Close the right side of a patrol robot below its body, between the wheels, and come off sideways for a battery change. Distances are in mm: x from the centreline, y back from the front axle, z from the floor. The body's edge above is at x = 495 and turns in at 45 degrees from y = -25 forward. M6 threads face down at z = 705 (x = 436, y = 60, 825, 965) and at z = 168.5 (x = 466, y = 410, 705). Cross tubes 40 wide reach x = 485 just under the upper threads' face, at y = 120, 340, 750, 900. Wheels of 534 diameter at y = 0 and 1,100 rise 53 and 54, and the front one steers. Two spray liners are welded inside, one upright at y = 730, the other upright at y = 385 from z = 175 to 430, then rising to y = 110, z = 644. Spray, stones; 50 a year.

Nothing rests on this panel, so a single 2 mm DC01 blank does, laser-cut, folded and powder-coated. Its outline drops to the floor frame only between y = 385 and 730, in front of the battery. Over the wheels the side's lower edge is at z = 644, which leaves 57 mm above the front tyre at full bump.

Two flanges turn inward. The upper one, 70 mm wide, takes three screws, and the lower one, 48 mm wide, takes two. The upper flange would run into the cross tubes, so it has four notches, 48 mm wide and open toward the centreline. The skirt therefore slides off sideways without being lowered.

The upper holes are 7.5 mm for M6, because floor panel and frame are separate pieces that never line up exactly. At the front, a tapering ear turns in at 45 degrees and follows the body's edge. It slopes down to z = 600, which still clears the tyre by more than 10 mm.

The part in CadQuery (millimetres):

```python
"""Skirt right, in its place on the robot. x points to the robot's left, so this side lies at negative x."""

import math
import cadquery as cq

CLEAR = {3: 3.4, 4: 4.5, 5: 5.5, 6: 6.6, 8: 9, 10: 11, 12: 12.3}  # clearance holes


def tan(a):
    return math.tan(math.radians(a))


def holes(z, points, d, depth):
    """Round holes from the height z downward."""
    return cq.Workplane("XY", origin=(0, 0, z)).pushPoints(points).circle(d / 2).extrude(-depth)


HULL_T = 2
SKIRT_X = 495
SILL_Z = 709
SILL_W = 48
CROSS_Y = (120, 340, 750, 900)  # the cross tubes that carry the body
BODY_BOLT_X = 466
GASKET_GAP = 2
FLOOR_Z, FLOOR_Y = 170, (410, 705)  # underside of the frame; the battery bay's cross tubes
SKIRT_Y, SKIRT_FRONT_Y, SKIRT_END_Y, ARCH_Z, SKIRT_LOW_Z = (385, 730), -12, 1005, 644, FLOOR_Z - 3.5
BELLY_T, BELLY_Z = 2, SILL_Z - GASKET_GAP  # the floor of the electrics bay lies on the frame; the body stands on it on eight steel washers
SKIRT_TOP_Z, SKIRT_FLANGE = BELLY_Z - BELLY_T, 70  # the skirts hang under the belly and carry nothing
SKIRT_SCREWS = [(436, y) for y in (60, 825, 965)]  # reached from the wheel arches; with the two below, they free a skirt for the battery
TUBE = 40
CROSS_L = 970

BEND_IN = HULL_T  # inner and outer radius of the bends
BEND_OUT = BEND_IN + HULL_T


def flange(w, z, up, y0, y1):
    """A level flange of width w with its bend; up is 1 at the top of the skirt and -1 at its foot."""
    x, c = SKIRT_X - BEND_OUT, math.sqrt(0.5)
    zc = z - up * BEND_OUT
    return (
        cq.Workplane("XZ", origin=(0, y1, 0))
        .moveTo(SKIRT_X - w, z)
        .lineTo(x, z)
        .threePointArc((x + BEND_OUT * c, zc + up * BEND_OUT * c), (SKIRT_X, zc))
        .lineTo(SKIRT_X - HULL_T, zc)
        .threePointArc((x + BEND_IN * c, zc + up * BEND_IN * c), (x, z - up * HULL_T))
        .lineTo(SKIRT_X - w, z - up * HULL_T)
        .close()
        .extrude(y1 - y0)
    )


def front_flap():
    """The front end of the skirt, bent inward by 45 degrees."""
    top_z = SKIRT_TOP_Z - 6
    back = BEND_OUT * tan(45 / 2)
    length = 70 * math.sqrt(2)
    top = top_z + (648 - top_z) * back / length
    low = ARCH_Z + (600 - ARCH_Z) * back / length
    plate = (
        cq.Workplane(cq.Plane(origin=(SKIRT_X, SKIRT_FRONT_Y, 0), xDir=(-1, -1, 0), normal=(-1, 1, 0)))
        .polyline([(back, low), (length, 600), (length, 648), (back, top)])
        .close()
        .extrude(HULL_T)
    )

    def at(radius, angle):
        a = math.radians(angle)
        return radius * math.cos(a), radius * math.sin(a)

    bend = (
        cq.Workplane("XY", origin=(SKIRT_X - BEND_OUT, SKIRT_FRONT_Y + back, ARCH_Z))
        .moveTo(*at(BEND_IN, 0))
        .lineTo(*at(BEND_OUT, 0))
        .threePointArc(at(BEND_OUT, -22.5), at(BEND_OUT, -45))
        .lineTo(*at(BEND_IN, -45))
        .threePointArc(at(BEND_IN, -22.5), at(BEND_IN, 0))
        .close()
        .extrude(top - ARCH_Z)
    )
    return plate.union(bend)


def make_skirt_left():
    front = SKIRT_FRONT_Y + BEND_OUT * tan(45 / 2)
    top, low = SKIRT_TOP_Z - BEND_OUT, SKIRT_LOW_Z + BEND_OUT
    side = [
        (SKIRT_FRONT_Y + 40, SKIRT_TOP_Z - 6),
        (SKIRT_FRONT_Y + 40, top),
        (SKIRT_END_Y, top),
        (SKIRT_END_Y, ARCH_Z),
        (SKIRT_Y[1], ARCH_Z),
        (SKIRT_Y[1], low),
        (SKIRT_Y[0], low),
        (SKIRT_Y[0], 430),
        (110, ARCH_Z),
        (front, ARCH_Z),
        (front, SKIRT_TOP_Z - 6),
    ]
    skirt = (
        cq.Workplane("YZ", origin=(SKIRT_X - HULL_T, 0, 0))
        .polyline(side)
        .close()
        .extrude(HULL_T)
        .union(flange(SKIRT_FLANGE, SKIRT_TOP_Z, 1, SKIRT_FRONT_Y + 40, SKIRT_END_Y))
        .union(flange(SILL_W, SKIRT_LOW_Z, -1, *SKIRT_Y))
        .union(front_flap())
    )

    # notches for the cross tubes
    notch = cq.Sketch().rect(CROSS_L + 2, TUBE + 8).vertices().fillet(3)
    notches = (
        cq.Workplane("XY", origin=(0, 0, SKIRT_TOP_Z))
        .pushPoints([(0, y) for y in CROSS_Y])
        .placeSketch(notch)
        .extrude(-HULL_T)
    )
    return (
        skirt.cut(notches)
        .cut(holes(SKIRT_TOP_Z, SKIRT_SCREWS, 7.5, HULL_T))
        .cut(holes(SKIRT_LOW_Z + HULL_T, [(BODY_BOLT_X, y) for y in FLOOR_Y], CLEAR[6], HULL_T))
    )


result = make_skirt_left().mirror("YZ")
```
